Twenty a year, two to each exhaust shield. A shield is a 3 mm sheet that hangs from the lander's floor between an engine and a leg, and this part steadies it from the engine's side.

Distances run outward from the lander's axis, with the floor's level underside at z = 0. The floor offers an M6 thread at 985 mm. The shield's outer face starts at 1,192 mm and z = 0, and runs down and outward at 28° from plumb. It has a hole for a 5 mm rivet 192 mm down that slope.

At 15 g the 4 kg shield pushes or pulls on each of its two supports with about 345 N, square to its face. Exhaust passes nearby for under a minute. There is free space between the two fixing points.

The part is a strut, and the push decides its thickness. I run it down at 30° from the floor, so it meets the shield at 32°. The 345 N then becomes 345 / sin 32° = 650 N along it.

The straight part is 298 mm long between its bends. A strip 60 × 3 mm buckles at π² × 70,000 × 135 / 298² = 1,050 N. In 2 mm it would buckle at about 310 N, so 3 mm it is.

Both ends fold flat onto their neighbours, by 30° at the floor and 32° at the shield. Each hole lies 25 mm from its bend's corner, which leaves room for a screw head or rivet tool.

5052-H32 takes the 4 mm inside radius without cracking. Laser cutting and two folds make it with no special tool.

CAD program (OpenSCAD, mm):

```openscad
/* Stay, drawn upside down about the sharp outer corner of its floor bend, which lies 1,010 mm from the lander's axis on the floor's underside.
   x runs down the strip to the shield; z points down and toward the engine. */

$fn = 96;
eps = 0.01;

SHEET_T = 3;  // all bent sheet, and its inner radius
SHEET_R = 4;
CLEAR_6 = 6.6;

SHIELD_X = 1192;
SHIELD_FLARE = 28;
STAY_X = 1010;
STAY_SCREW_X = 985;
STAY_W = 60;
STAY_SLOPE = 30;
STAY_FOOT = 40;
STAY_RIVET = 25;

// From a bend's sharp outer corner to the start of its radius.
function setback(angle) = (SHEET_R + SHEET_T) * tan(angle / 2);

STAY_BEND = 90 - SHIELD_FLARE - STAY_SLOPE;
STAY_L = ((SHIELD_X - STAY_X) * cos(SHIELD_FLARE) - SHEET_T) / sin(STAY_BEND);  // between its sharp corners
RIVET_D = 5;

outer = SHEET_R + SHEET_T;
x0 = setback(STAY_SLOPE);
x1 = STAY_L - setback(STAY_BEND);
arc_steps = 16;

function arc(r, a) = [r * sin(a), outer - r * cos(a)];

function reverse(points) = [for (i = [len(points) - 1 : -1 : 0]) points[i]];

// One face of a flange that starts at the flat and bends up.
function fold(r, angle, leg) = concat(
    [for (i = [0 : arc_steps]) arc(r, angle * i / arc_steps)],
    [arc(r, angle) + leg * [cos(angle), sin(angle)]]
);

// One face of the whole strip, from the floor to the shield.
function face(r) = concat(
    [for (p = reverse(fold(r, STAY_SLOPE, STAY_FOOT))) [x0 - p[0], p[1]]],
    [for (p = fold(r, STAY_BEND, STAY_FOOT)) [x1 + p[0], p[1]]]
);

// A hole through the sheet, square to a flange that is tilted about y.
module drill(at, tilt, d) {
    translate(at)
        rotate([0, tilt, 0])
            translate([0, 0, -eps])
                cylinder(d = d, h = SHEET_T + 2 * eps);
}

module stay() {
    difference() {
        rotate([90, 0, 0])
            linear_extrude(height = STAY_W, center = true)
                polygon(concat(face(outer), reverse(face(SHEET_R))));

        // floor screw
        drill([-(STAY_X - STAY_SCREW_X) * cos(STAY_SLOPE), 0, (STAY_X - STAY_SCREW_X) * sin(STAY_SLOPE)],
              STAY_SLOPE, CLEAR_6);

        // shield rivet
        drill([STAY_L + STAY_RIVET * cos(STAY_BEND), 0, STAY_RIVET * sin(STAY_BEND)],
              -STAY_BEND, RIVET_D + 0.1);
    }
}

stay();
```
